On a robot joint, a plastic cap closes a round aluminium housing, 150 mm outside and 142 mm inside, and the gap between them must keep out dust and splashes. The housing's rim isn't flat: seen from the side it follows an arc that starts at 0 at the back, passes 39 mm on the axis and reaches 61 mm at the front. When screwed down, the cap's edge runs 2.3 mm above this rim all the way round. That edge is 2.2 mm thick and 148 mm across outside at its low back; the cap's draft brings it in by 0.7 mm a side at the front. People and shelves bump into the joint just there, so the edge also wants cushioning, most of all at the back. The cap comes off for service, with the gasket glued to it. IP54, indoors, 0 to 50 °C; two per arm, 2,000 a year.

A flat gasket cut from soft sheet would bend to the rim's arc, which has a radius of 420 mm, but neither it nor a standard ring covers the cap's edge. So seal and cushion are moulded to the arc in one piece. Soft EPDM of 40 Shore A follows small errors of the casting and survives repeated opening.

The section is an L. Its foot lies between rim and cap and is 3 mm high when free. The cap presses it to 2.3 mm, a squeeze of 23%, which seals without bowing the plastic. The foot is 3.4 mm wide and covers most of the housing's 4 mm wall.

The upright leg is 0.9 mm thick and stands outside the cap's edge, in the step between the cap's 148 mm and the housing's 150. The cap's draft leaves a slit behind the leg's top, 0.2 mm wide at the back and 0.7 mm at the front; the foot seals below it. The leg cushions light knocks on the cap's edge. At 149.8 mm across it doesn't stand proud of the housing, so a flat shelf still meets the aluminium. There the part as drawn misses the brief: above the rim the leg must become 2 mm thick, 152 mm across outside, so that it stands 1 mm proud and the shelf meets rubber first. It rises about 21 mm above the rim at the back, 8 mm at the sides and 3 mm at the front. The uneven height also shows at a glance which way round the gasket goes.

The model, in build123d:

```python
"""Large cap gasket. A soft bumper round the cap's edge, 40 Shore A, with a foot beneath that edge.
Z = 0 lies 123 mm below the low back of the housing's rim, and X points to the front, where the joint's branch is.
Of the joint's values only r, parting and cap_rim shape this part; cap_rim is the top of the upright leg."""

from collections import namedtuple
from dataclasses import dataclass
from build123d import *

Screws = namedtuple("Screws", "m length count radius z")  # radius and z of the face under the head
Dowels = namedtuple("Dowels", "d length radius angle")  # a pair, opposite each other
Snap = namedtuple("Snap", "groove edge thick")  # a snap ring without lugs: radius of its groove and of its free edge


@dataclass(frozen=True)
class Rear:
    """Brake, encoders and boards behind the motor. Shoulder and elbow share one size."""
    name: str
    shaft: float  # radius of the motor shaft's rear end
    tube: float  # outer radius of the through tube
    post_r: float
    posts: tuple  # angles of the carrier's legs from the branch
    stand_r: float
    stands: tuple  # angles of the encoder board's standoffs
    solenoid: float  # angle of the solenoid
    loop: float  # angle of the notch for the encoder lead
    flat: float  # the boards end here, at the cable way
    plug_way: float  # and here, where a plug passes
    bundle: float  # diameter of the bus
    tail: tuple  # number and outer radius of the bearing on the through tube
    pad: tuple  # x, y, width and length of the gap pad under the drive board
    circlip: tuple  # DIN 471: thickness, groove radius, height of the lugs
    stepped: tuple  # angles of the legs that are cut back under a socket's pins

    rim = property(lambda rear: rear.post_r + 3.5)
    journal = property(lambda rear: rear.tube - 0.5)
    bore = property(lambda rear: rear.tube - TUBE_WALL)


@dataclass(frozen=True)
class Module:
    """Z runs along the joint's axis from the seat of the seam ring to the cap, X along the branch."""
    name: str
    rear: Rear
    r: float
    length: float
    branch_x: float
    branch_z: float
    blend: float
    parting: tuple  # height of the housing's rim at the back, the sides and the branch
    cap_rim: tuple
    cap_edge: float
    ring: float  # bright part of the seam ring
    collar: float  # its whole height
    spigot: float
    flange_seat: float
    slot_play: float  # the seam ring's slots are so much wider than their dowels
    pocket: float  # width of the pocket round a radial screw; the screw draws its wall onto the flange
    seam: Screws
    radial: Screws
    output: Screws
    gear: Screws
    dowels: Dowels
    size: int
    ratio: int
    gear_r: float
    gear_length: float
    spline_r: float
    spline_width: float
    seal_width: float
    plate: float
    bearing: tuple  # number, bore radius, outer radius
    shaft_ring: Snap
    bore_ring: Snap
    stator_r: float
    rotor_r: float
    stack: float
    winding: float
    floor: float  # the brake stands on it
    lead: tuple  # x and y of the hole in the floor for the motor's leads, and its diameter
    rated: float
    peak: float
    speed: float
    slip: float  # N m at which the brake slips: through the gear twice what weight and payload ask, and under the gear's limit for a sudden stop
    wave_strip: float  # wave springs of this thickness give it

    mouth = property(lambda j: j.collar + 0.5)
    flange_top = property(lambda j: j.collar + 1)
    gear_top = property(lambda j: j.flange_top + j.gear_length)
    plate_top = property(lambda j: j.gear_top + j.plate)
    stack_foot = property(lambda j: j.plate_top + 1 + j.winding)
    stack_top = property(lambda j: j.stack_foot + j.stack)
    stator_top = property(lambda j: j.stack_top + j.winding)
    upper_bearing = property(lambda j: j.plate_top - 1.5 - BEARING_WIDTH)
    bearing_top = property(lambda j: j.upper_bearing + BEARING_WIDTH)
    lower_bearing = property(lambda j: j.flange_top - BEARING_WIDTH)
    pitch_r = property(lambda j: round(j.size * 1.27, 1))
    room = property(lambda j: j.r - HOUSING_WALL)
    own_posts = property(lambda j: j.room > j.rear.rim + 10)
    cap_m = property(lambda j: 4 if j.own_posts else 3)
    cap_post_r = property(lambda j: j.room - 4.5 if j.own_posts else j.rear.post_r)
    cap_post = property(lambda j: 70 if j.own_posts else 20 if j.rear is HEAVY else 10)
    cap_seat = property(lambda j: j.floor + j.cap_post + (0 if j.own_posts else DRIVE_Z + BOARD))
    bundle = property(lambda j: (HEAVY if j.own_posts else LIGHT).bundle)  # in the through tube: the bus thins at the elbow
    flange_seal = property(lambda j: round(j.pitch_r + 2))
    plate_seal = property(lambda j: j.gear.radius - j.gear.m - 1)


HOUSING_WALL = 4
BEARING_WIDTH = 7
GASKET = 3
GASKET_SQUEEZE = 0.7
GASKET_COVER = 1
HEAVY = Rear("Heavy", shaft=16, tube=13, post_r=51, posts=(45, 135, 225, 315), stand_r=38, stands=(20, 160, 245), solenoid=90, loop=270, flat=42, plug_way=40.5, bundle=4.8,
             tail=(6705, 16), pad=(-19.3, 2, 8, 60), circlip=(1.5, 15.15, 5.2), stepped=(45,))
LIGHT = Rear("Light", shaft=11, tube=8, post_r=37, posts=(60, 180, 300), stand_r=31.5, stands=(30, 215, 330), solenoid=120, loop=250, flat=31, plug_way=29.5, bundle=3.4,
             tail=(6702, 10.5), pad=(2, 19.5, 12, 14), circlip=(1.2, 10.5, 4.2), stepped=(60,))
LARGE = Module("Large", HEAVY, r=75, length=200, branch_x=81, branch_z=101, blend=6, parting=(123, 162, 184), cap_rim=(144, 170, 187), cap_edge=11,
               ring=8, collar=18, spigot=56, flange_seat=3, rated=216, peak=353, speed=120,
               seam=Screws(6, 20, 8, 63, 11.5), radial=Screws(5, 16, 16, 64, 12.7), output=Screws(5, 30, 16, 50, 9), gear=Screws(5, 40, 12, 66, 35),
               dowels=Dowels(8, 16, 39, 11.25), size=32, ratio=120, gear_r=71, gear_length=42, spline_r=55, spline_width=12, seal_width=8, plate=6, bearing=(6809, 22.5, 29),
               stator_r=57.5, rotor_r=35, stack=26, winding=7, floor=116, lead=(45, -22, 8), slip=4.9, wave_strip=0.5,
               slot_play=0.11, pocket=13.5, shaft_ring=Snap(21.9, 24.2, 1.5), bore_ring=Snap(29.6, 27.3, 1.5))
BOARD = 1.6
DRIVE_Z = 31.5
TUBE_WALL = 1.5


def chamfered(points):
    """A half section (r, z) or (r, z, chamfer), with its chamfers cut."""
    out = []
    for k, point in enumerate(points):
        here = Vector(*point[:2])
        sides = [Vector(*points[(k + way) % len(points)][:2]) for way in (-1, 1)]
        out += [here + (side - here).normalized() * point[2] for side in sides] if len(point) > 2 else [here]
    return [(p.X, p.Y) for k, p in enumerate(out) if (p - out[k - 1]).length > 1e-6]


def half_section(points):
    with BuildSketch(Plane.XZ) as sketch:
        Polygon(*chamfered(points), align=None)
    return sketch.sketch


def turned(*points, mode=Mode.ADD):
    return revolve(half_section(points), Axis.Z, mode=mode)


def ring(inner, outer, z0, z1, mode=Mode.ADD):
    return turned((inner, z0), (outer, z0), (outer, z1), (inner, z1), mode=mode)


def rod(radius, length, at):
    return at * Solid.make_cylinder(radius, length)


def arch(j, heights):
    return Edge.make_three_point_arc(*[(x, 0, z) for x, z in zip((-j.r, 0, j.r), heights)])


def under(j, heights):
    """All that lies under the arched rim with these heights."""
    arc = arch(j, heights)
    return Solid.make_cylinder(arc.radius, 6 * j.r, Plane(arc.arc_center - Vector(0, 3 * j.r, 0), x_dir=(0, 0, -1), z_dir=(0, 1, 0)))


def cap_foot(j):
    return tuple(z + GASKET - GASKET_SQUEEZE for z in j.parting)


def gasket_foot(j):
    """The gasket is drawn free: the cap's edge squeezes its foot onto the housing, by 23% all round."""
    return tuple(z - GASKET_SQUEEZE for z in j.parting)


j = LARGE

with BuildPart() as gasket:
    ring(j.room + 0.5, j.r - 0.1, j.parting[0] - 5, j.length)
    add(under(j, j.cap_rim), mode=Mode.INTERSECT)
    add(under(j, gasket_foot(j)), mode=Mode.SUBTRACT)
    add(rod(j.r - GASKET_COVER, j.length, Pos(0, 0, j.parting[0] - 5)) - under(j, cap_foot(j)), mode=Mode.SUBTRACT)

result = gasket.part
```
